Under each side of a small sliding plate hangs a bar that holds one race of a ball way. Lengths run from the bar's middle, widths outward from its inner face, depths down from the plate's underside. The hardened race is 158 long, 3 high and 2 deep, lies flush with the inner face, and is centred 3.7 down. The plate has M3 threads at ±17 and ±65, 6.2 out. On one side a lip stands 10.6 out, and set screws in it push the bar on to the balls, 2 down. On the other side a drive nut crosses above the bar between 35 and 59, its underside level with the plate's. Each bar carries about 30 N vertically. One pattern should serve both sides: 300 a year.

The bar is a carrier for the hardened race, so it can be soft and light: 6061-T6, milled, 158 x 10.4 x 6.7 mm. At 10.4 wide it has 0.2 mm before the lip, room to be shifted.

The race is bonded on the floor of a groove 2 deep and 3.06 high, with 0.03 mm for adhesive on each flank. The groove leaves about 1.5 mm of metal below the race.

Four 3.4 mm holes let the bar move 0.2 mm each way on its M3 screws while the set screws take up the play; then it is tightened. Counterbores 3.2 deep hide the screw heads and leave 3.5 mm under them.

Level with the plate's underside, the drive nut would rub on the bar's top. A relief 1 mm deep, from 32.8 to 61.2, clears it by 2.2 mm at each side. Both bars have the relief, so there is one part number and no wrong side.

CAD program (CadQuery, mm):

```python
"""Y gib."""

import cadquery as cq

SIDES = (-1, 1)
CLEARANCE = {2.5: 2.9, 3: 3.4, 4: 4.5, 5: 5.5, 6: 6.6}
COUNTERBORE = {3: 6.2, 4: 8.2, 5: 9.5, 6: 11.0}
STAGE_REAR = -2
RACE_H = 3
RACE_W = 2
RACE_GROOVE = RACE_H + 0.06
SADDLE_FRONT = -172
SADDLE_MID = (SADDLE_FRONT + STAGE_REAR) / 2
GIB_W, GIB_H, GIB_HOLE, RACE_DROP = 10.4, 6.7, 6.2, 3.7
Y_GIB_L = 158
Y_GIB_HOLES = (-65, -17, 17, 65)
NUT_W = 24
NUT_RELIEF = 1
X_SCREW_Y = -134

X_SLOT_Y = [X_SCREW_Y + s * (NUT_W / 2 + 2.2) for s in SIDES]


def gib(length, holes):
    """Along x, with the groove for its race in the face y = 0."""
    groove = (
        cq.Workplane("XY", origin=(0, 0, -RACE_DROP))
        .box(length, RACE_W, RACE_GROOVE, centered=(True, False, True))
    )
    return (
        cq.Workplane("XY", origin=(0, 0, -GIB_H))
        .box(length, GIB_W, GIB_H, centered=(True, False, False))
        .cut(groove)
        .faces("<Z")
        .workplane(origin=(0, GIB_HOLE, -GIB_H))
        .pushPoints([(x, 0) for x in holes])
        .cboreHole(CLEARANCE[3], COUNTERBORE[3], 3.2)
    )


# the X nut passes over the right gib here
nut_relief = (
    cq.Workplane("XY", origin=(SADDLE_MID - X_SCREW_Y, 0, -NUT_RELIEF))
    .box(X_SLOT_Y[1] - X_SLOT_Y[0], GIB_W, NUT_RELIEF, centered=(True, False, False))
)

result = gib(Y_GIB_L, Y_GIB_HOLES).cut(nut_relief)
```
